A toy excavator gathers beads and grain from the floor with this piece, up to 5 g at a time. It is mounted on a bracket's flat foot, 12 mm wide and 2 mm thick, with two 2.2 mm holes 5 mm apart across that width, and ribs that end 2.6 mm to one side of the holes' line; pupils must be able to fit and remove it without tools. A soft push-on collar, 3.5 mm long with a 1.9 mm bore, is at hand, and there is room for one behind the foot. From the point midway between the holes, along their line, nothing may reach farther than 35 mm or hang deeper than 12 mm below the rim, or it strikes the floor. The lip meets pushes of up to 1 N. Children handle it, so no sharp edges or brittle breaks. 20,000 a year.

A spoon shape suits loose beads and leaves the mould in one straight pull. PP is tough when bent and safe in children's hands. Square edges on rim, handle and pegs, and a parting at the rim, which can leave flash on the lip, would miss the need for no sharp edges. So these edges are rounded to 0.4 mm, and the mould parts 0.4 mm below the rim, where the outer rounding ends. Flash there would still meet a child's fingers, so any must be trimmed off.

The bowl is half a ball, 23 mm outside with a 1.2 mm wall. Its centre is 23 mm from the middle of the holes, so the lip ends at 34.5 mm and the depth is 11.5 mm, both inside the limits. It holds 2.3 cm³, so 5 g fits only if the material is denser than 2.2 g/cm³; even the largest half ball within the limits, 24 mm outside, would hold only 2.6 cm³.

The handle is 5 mm wide, which clears the foot's ribs by 0.1 mm, and 1.45 thick: its top lies 0.05 mm under the rim, so that its rounding and the rim's join cleanly. A 1 N push at the lip bends it most at the foot's edge: 28.5 N mm on 1.7 mm³, with the rounded edges taken off, is 17 MPa, about half of what PP bears.

Two 2 mm pegs stand in the foot's holes and stop the scoop from turning. One ends flush with the 2 mm foot; the other is 5.5 mm long and takes the collar. Its rounded end guides the collar on, and leaves 3.1 mm of full peg to grip.

The model, in build123d:

```python
"""Scoop. A spoon, its rim on z = 0. Two pegs under the handle stand in the foot of a bracket; a collar goes on the longer."""

from build123d import *

SHAFT_D = 2
PITCH = 5  # of the two holes in the foot
COLLAR_L = 3.5
BRACKET_W = 12
BRACKET_T = 2
SCOOP_D, SCOOP_T, SCOOP_REACH, HANDLE_W, HANDLE_T = 23, 1.2, 23, 5, 1.5
EDGE_R = 0.4  # on rim, handle and pegs, for children's fingers; the mould parts so far below the rim
HANDLE_DROP = 0.05  # the handle's top lies so far under the rim, so that their roundings join cleanly; HANDLE_T counts from the rim
LOW = (Align.CENTER, Align.CENTER, Align.MIN)

with BuildPart() as scoop:
    with BuildSketch(Plane.XY.offset(-HANDLE_DROP)):
        with Locations((-BRACKET_W / 2, 0)):
            RectangleRounded(BRACKET_W / 2 + SCOOP_REACH, HANDLE_W, 1, align=(Align.MIN, Align.CENTER))
    extrude(amount=HANDLE_DROP - HANDLE_T)
    fillet(scoop.edges().group_by(Axis.Z)[0] + scoop.edges().group_by(Axis.Z)[-1], EDGE_R)
    for x, length in ((-PITCH / 2, BRACKET_T), (PITCH / 2, BRACKET_T + COLLAR_L)):
        with Locations((x, 0, -HANDLE_T - length)):
            Cylinder(SHAFT_D / 2, length, align=LOW)
        fillet(scoop.edges().group_by(Axis.Z)[0], EDGE_R)  # the new peg's end is the lowest edge
    with Locations((SCOOP_REACH, 0, 0)):  # the handle ends inside the bowl's wall
        Sphere((SCOOP_D - SCOOP_T) / 2, mode=Mode.SUBTRACT)
    with BuildSketch(Plane.XZ) as wall:
        with Locations((SCOOP_REACH, 0)):
            Circle(SCOOP_D / 2)
            Circle(SCOOP_D / 2 - SCOOP_T, mode=Mode.SUBTRACT)
            Rectangle(SCOOP_D, SCOOP_D, align=(Align.MIN, Align.MAX), mode=Mode.INTERSECT)
        fillet(wall.vertices().group_by(Axis.Y)[-1], EDGE_R)
    revolve(axis=Axis((SCOOP_REACH, 0, 0), (0, 0, 1)))

result = scoop.part
```
